Students bolt changing equipment to a training vehicle's deck. Two lengthwise supports carry the panels and the equipment plate, and M5 fixings must be possible anywhere along them, except where they are themselves screwed down.

Datum: the deck's upper face, at the middle of the wheelbase. Each support is centred 185 mm from the vehicle's centre line. A hatch ends at 166 mm and the cab's feet begin at 208 mm. The panels reach 457 mm forward and rearward, and their undersides must clear the hatch's screw heads, which stand 6.5 mm above the deck.

Threaded M5 holes under the deck wait at 247 mm rearward, at the datum and at 196 mm forward.

Together the two supports take 550 N of equipment. They stand outdoors on dry days. Yearly quantity: 400.

Fixings anywhere along the length call for a continuous slot, and a ready-made slot profile has one without tooling. I use a slot 6 section in 6063 aluminium, 30 mm wide and 16 mm high, sawn to 940 mm and anodised.

The width leaves 4 mm to the hatch and 8 mm to the cab's feet. The height puts the panels 9.5 mm above the hatch's screw heads. The length runs 13 mm past the panels at each end.

The rail is screwed down through its own slot, so nothing stands proud under the panels. At each of the three fixing points a 9 mm hole opens the slot's lips for the head of an M5 cap screw. A 5.5 mm hole goes through the floor below. The floor is 6.5 mm thick, so the 5 mm head ends 4.5 mm below the rail's top.

That leaves 1.5 mm between the head and the underside of the 3 mm lips, so no slot nut slides past a screw. Nuts for the two stretches between the screws, spares included, must be slid in before the rail is screwed down. A nut added there later means taking an outer screw out again.

The model, in CadQuery:

```python
"""Deck rail.

Its origin lies on the deck, 185 to the side of the brief's datum; X points up, Z forward along the rail.
"""

import cadquery as cq

CLEAR = {3: 3.4, 4: 4.5, 5: 5.5, 6: 6.6, 8: 9, 10: 11}  # clearance holes
WHEELBASE = 660
MID_X = WHEELBASE / 2
CAB_BOLT_XS = (MID_X - 495, MID_X, MID_X + 495)
SPRING_RIGGER_XS = (83, 526)
OUTRIGGER_XS = sorted(CAB_BOLT_XS + SPRING_RIGGER_XS)
SLOT_RAIL_W, SLOT_RAIL_H, SLOT_W, SLOT_LIP, SLOT_ROOM, SLOT_DEPTH = 30, 16, 6.2, 3, 12, 9.5  # slot 6 profile
DECK_RAIL_L = 940
DECK_RAIL_SCREW_XS = OUTRIGGER_XS[1:4]


def slot_rail(length):
    """A slot 6 aluminium profile; its slot opens toward +X."""
    floor, lip = SLOT_RAIL_H - SLOT_DEPTH, SLOT_RAIL_H - SLOT_LIP
    hollow_y = (SLOT_RAIL_W + SLOT_ROOM) / 4
    return (
        cq.Workplane("XY")
        .polyline([
            (0, -SLOT_RAIL_W / 2),
            (SLOT_RAIL_H, -SLOT_RAIL_W / 2),
            (SLOT_RAIL_H, -SLOT_W / 2),
            (lip, -SLOT_W / 2),
            (lip, -SLOT_ROOM / 2),
            (floor, -SLOT_ROOM / 2),
            (floor, SLOT_ROOM / 2),
            (lip, SLOT_ROOM / 2),
            (lip, SLOT_W / 2),
            (SLOT_RAIL_H, SLOT_W / 2),
            (SLOT_RAIL_H, SLOT_RAIL_W / 2),
            (0, SLOT_RAIL_W / 2),
        ])
        .close()
        .pushPoints([(SLOT_RAIL_H / 2, -hollow_y), (SLOT_RAIL_H / 2, hollow_y)])
        .rect(SLOT_RAIL_H - 5, 4.5)
        .extrude(length / 2, both=True)
    )


def drills(d, points, low, high):
    """Round cutters along X, from low to high."""
    return cq.Workplane("YZ", origin=(low, 0, 0)).pushPoints(points).circle(d / 2).extrude(high - low)


length = DECK_RAIL_L
screws = [(0, x - MID_X) for x in DECK_RAIL_SCREW_XS]

result = (
    slot_rail(length)
    .cut(drills(9, screws, SLOT_RAIL_H - SLOT_LIP, SLOT_RAIL_H))  # lets the screw's head into the slot
    .cut(drills(CLEAR[5], screws, 0, SLOT_RAIL_H - SLOT_DEPTH))
)
```
